A fitter charges a circuit breaker by pulling a handle forward and down through 44°, with up to 250 N, and this part gives the hand something to hold on a bare steel lever 6 mm thick. Measured from the lever's shaft, the lever has 4 mm cross holes 21 mm forward and 59 mm up, and 58 mm forward and 154 mm up, where the hand pulls; its edges lie 8.5 and 6 mm from these holes, and it bends 30 mm forward and 96 mm up. Round the shaft the lever is 37 mm across, with a hub 28 mm across to both sides. At rest the handle stands in a pocket of the front cover, 27 mm wide at its mouth and 25.4 mm at its rear edge, from 48 mm below the shaft to 195 mm above. It is used indoors, five strokes at a time, and 3,000 are made each year.

The steel lever carries the bending, so the grip can be a shell that slips over it from the front. It is 24.4 mm wide at the back and narrows by 1° a side toward the front, which leaves at least 0.4 mm to each side in the pocket as it swings, and its front edges are rounded to 4.5 mm for the palm. The fingers pull on the open back, though, where the side walls and ribs end in edges about 2 mm wide, and left square these would dig into them at 250 N. So the outer edges of the back are rounded to 1 mm and those along the grooves to 0.5 mm. At the foot of the shell the front's rounding would run into the back's. From 20 mm below the shaft, just past the lever, the walls and ribs are therefore cut back to 20 mm forward of the shaft.

Solid plastic beside the lever would be over 8 mm thick and would sink as it cooled. Instead three grooves run in from the open back. The middle one takes the lever and narrows from about 7.2 to 6.2 mm with depth. The lever stops at least 4 mm short of its floor, with about 0.3 mm of side play in all at the upper hole and 0.9 mm at the lower. The outer two leave ribs and side walls of roughly 2 mm. The front wall is about 3 mm. The grooves' top corners are rounded to 1 mm, so that the rounding of their edges runs on over the top.

The pull tends to draw the shell off the lever, so cross pins in two drilled 4 mm holes hold it. The upper one lies right where the hand pulls.

Injection moulding suits this curved shape at 3,000 a year. The open back lets the core out without slides, and glass-filled PA6 is stiff and tough enough for thin walls round the pins.

CAD program (CadQuery, mm):

```python
"""Handle grip."""

import cadquery as cq


def seen_from(origin, *points):
    return [(p[0] - origin[0], p[1] - origin[1]) for p in points]


SIDES = (1, -1)
DRAFT = 0.5
CAM_SHAFT = (30, 126)
LEVER_X = (74, 80)
GRIP_W, GRIP_TOP, GRIP_WALL, GRIP_PINS = 24.8, 305, 3.2, [(9, 185), (-28, 280)]


def grip_profile(wall):
    """The handle in side view, drawn in by that wall and open to the rear."""
    front = seen_from(CAM_SHAFT, (8, 99 - wall / 4), (-1, 111), (-6, 132), (-7, 158), (-9, 185), (-14, 212), (-24, 238), (-36, 262), (-42, 285), (-41, GRIP_TOP - wall))
    back = seen_from(CAM_SHAFT, (-20, GRIP_TOP + 0.4 - wall), (-15, 270), (8, 228), (20, 185), (14, 140), (14, 98.9 - wall / 4))
    face = cq.Edge.makeSpline([cq.Vector(y + wall, z) for y, z in front])
    rear = cq.Edge.makeSpline([cq.Vector(y + 4 * wall, z) for y, z in back])

    # the round between the face and the top: its centre is one radius away from both
    radius, corner = 9 - wall, face.endPoint()
    along = (rear.startPoint() - corner).normalized()
    inward = cq.Vector(along.y, -along.x)
    low, high = 0.7, 1.0
    for _ in range(50):
        at = (low + high) / 2
        tangent = face.tangentAt(at)
        centre = face.positionAt(at) + cq.Vector(tangent.y, -tangent.x) * radius
        if (centre - corner).dot(inward) > radius:
            low = at
        else:
            high = at
    face = face.trim(face.paramAt(0), face.paramAt(at))
    start, end = face.endPoint(), centre - inward * radius
    middle = centre + (start + end - centre * 2).normalized() * radius

    outline = cq.Wire.assembleEdges(
        [
            face,
            cq.Edge.makeThreePointArc(start, middle, end),
            cq.Edge.makeLine(end, rear.startPoint()),
            rear,
            cq.Edge.makeLine(rear.endPoint(), face.startPoint()),
        ]
    )
    return (
        cq.Workplane("YZ")
        .workplane(offset=-GRIP_W)
        .placeSketch(cq.Sketch().face(outline))
        .extrude(2 * GRIP_W)
    )


def grip_hollow():
    """A groove for the steel lever, and one to each side of it"""
    lever, top = (LEVER_X[1] - LEVER_X[0]) / 2, GRIP_TOP + 0.4 - GRIP_WALL - CAM_SHAFT[1]
    inner, outer = lever + 2, GRIP_W / 2 - 2.5
    middle, height = (top - 30) / 2, top + 30
    return (
        cq.Workplane("XZ")
        .pushPoints([(0, middle)])
        .rect(2 * (lever + 0.7), height)
        .pushPoints([(s * (inner + outer) / 2, middle) for s in SIDES])
        .rect(outer - inner, height)
        .extrude(75, taper=DRAFT)
        # round corners, so that the rounding of the back's edges runs on over the grooves' top ends
        .edges("not(<Y or >Y)")
        .fillet(1)
        .intersect(grip_profile(GRIP_WALL))
    )


def make_handle_grip():
    half = GRIP_W / 2
    top = GRIP_TOP - CAM_SHAFT[1] + 5
    grip = (
        cq.Workplane("XZ")
        .pushPoints([(0, (top - 30) / 2)])
        .rect(GRIP_W, top + 30)
        .extrude(75, taper=1)
        .intersect(grip_profile(0))
    )
    # the side edges of the front and the top, not those of the rear and the bottom
    grip = (
        grip.edges()
        .filter(lambda e: abs(e.Center().x) > half - 2 and e.Center().y < -35)
        .fillet(4.5)
    )
    # below the lever the front's rounding would run into the back's, so the walls and ribs are cut back
    grip = grip.cut(cq.Workplane("XY", origin=(0, -10, -30)).box(2 * GRIP_W, 20, 20))
    # the outer edges of the back, which the fingers pull on
    grip = (
        grip.edges()
        .filter(lambda e: abs(e.Center().x) > half - 2 and e.Center().y > -35 and e.Center().z > 0)
        .fillet(1)
    )
    pins = (
        cq.Workplane("YZ")
        .workplane(offset=-half)
        .pushPoints(seen_from(CAM_SHAFT, *GRIP_PINS))
        .circle(4 / 2)
        .extrude(GRIP_W)
    )
    grip = grip.cut(grip_hollow())
    # the edges of the back along the grooves
    grip = (
        grip.edges()
        .filter(lambda e: abs(e.Center().x) < half - 2 and e.Center().y > -35 and e.Center().z > 0)
        .fillet(0.5)
    )
    return grip.cut(pins)


result = make_handle_grip()
```
